A robot's three-jaw gripper holds round steel workpieces, 26 to 30 mm in diameter, by their ends. Design the finger that each jaw carries.

Datum: x from the gripper's axis at mid-stroke, z from the jaw's top face.

- Jaw: 10.9 mm wide, top face from x = 17 to 40, with M4 threads 7 mm deep at x = 22 and 35.5.
- The jaw moves 3 mm in and 3 mm out. The open fingers must clear a 30 mm workpiece by at least 2 mm.
- The workpiece is held between z = 44 and 58. Nothing below z = 40 may touch it.
- Gripping force: 131 N on each finger.
- Three fingers stand 120° apart and must not meet when closed.
- Coolant and chips are about. Customers may exchange the fingers.
- Production: 1,800 a year.

The contact edge lies at x = 14.5. With 3 mm of travel each way the fingers close on 23 mm and open to 35 mm, so a 30 mm part has 2.5 mm all round.

That edge is so near the axis that the upright stem stands right over the inner screw. I let a 7.5 mm bore run down through the stem to the screw's seat, which keeps both screws and a straight, stiff stem. At its foot the hollow section, 11 by 13 mm, sees 131 × 35.5 / 190 = 24 MPa. That is low for 7075, which is also light to move and mills well from flat bar.

Only the top 17 mm grips. Below it the face stands 2 mm back. The inner corners are cut by 4 mm, leaving a contact strip 5 mm wide. The closed fingers stand well apart.

The foot is 15 mm high and reaches x = 41, with a 3 mm radius into the stem. Both screw heads sit on 10 mm of metal. Anodising protects against coolant.

Left open at the top, the bore in the stem would collect chips and coolant 45 mm down on the inner screw's head, where the customer's key must go. So each finger comes with a removable plug of oil-resistant rubber, 8 mm in diameter and 6 mm long, pushed in just below the top once the screws are tight. It is 0.5 mm wider than the bore, so it seals and stays in place. To exchange the finger, the customer turns a small wood screw into the plug and draws it out.

The model, in build123d:

```python
"""Finger."""

import math
from build123d import *

CLEAR = {2: 2.4, 2.5: 2.9, 3: 3.4, 4: 4.5, 5: 5.5, 6: 6.6, 8: 9}
JAW_END = 40
FINGER_SCREWS, FINGER_SEAT = (22, 35.5), 10
FINGER_W, FINGER_H, FINGER_FOOT, FINGER_ROOT, FINGER_EDGE = 13, 59, 15, 3, 0.8
FINGER_FROM, FINGER_STEM, FINGER_TIP = 14.5, 27.5, (17, 2)  # tip: length, how far it stands proud
UP = (Align.CENTER, Align.CENTER, Align.MIN)


def broken(points):
    """The corners of an outline; a third number chamfers that corner."""
    out = []
    for before, point, after in zip([points[-1], *points], points, [*points[1:], points[0]]):
        if len(point) == 2:
            out.append(point)
            continue
        for other in (before, after):
            share = point[2] / math.dist(point[:2], other[:2])
            out.append((point[0] + (other[0] - point[0]) * share, point[1] + (other[1] - point[1]) * share))
    return out


def finger_outline(reach):
    """Seen along the gripper's axis, from the gripping edge out to reach."""
    half = FINGER_W / 2
    return broken([(FINGER_FROM, -half, 4), (reach, -half, 2.5), (reach, half, 2.5), (FINGER_FROM, half, 4)])


with BuildPart() as part:
    Box(4 * JAW_END, 4 * FINGER_W, FINGER_FOOT, align=UP)
    with BuildSketch():
        Polygon(*finger_outline(FINGER_STEM), align=None)
    extrude(amount=FINGER_H)
    fillet(part.faces().filter_by(Axis.Z).sort_by(Axis.Z)[1].inner_wires()[0].edges(), FINGER_ROOT)
    with BuildSketch():
        Polygon(*finger_outline(JAW_END + 1), align=None)
    extrude(amount=FINGER_H, mode=Mode.INTERSECT)
    chamfer(part.faces().sort_by(Axis.Z)[-1].edges(), FINGER_EDGE)
    with Locations((FINGER_FROM, 0, 0)):  # only the tip grips
        Box(2 * FINGER_TIP[1], FINGER_W, FINGER_H - FINGER_TIP[0], align=UP, mode=Mode.SUBTRACT)
    with Locations([(x, 0, FINGER_H) for x in FINGER_SCREWS]):  # a rubber plug, 8 x 6, closes the stem's bore
        CounterBoreHole(CLEAR[4] / 2, 3.75, FINGER_H - FINGER_SEAT)

result = part.part
```
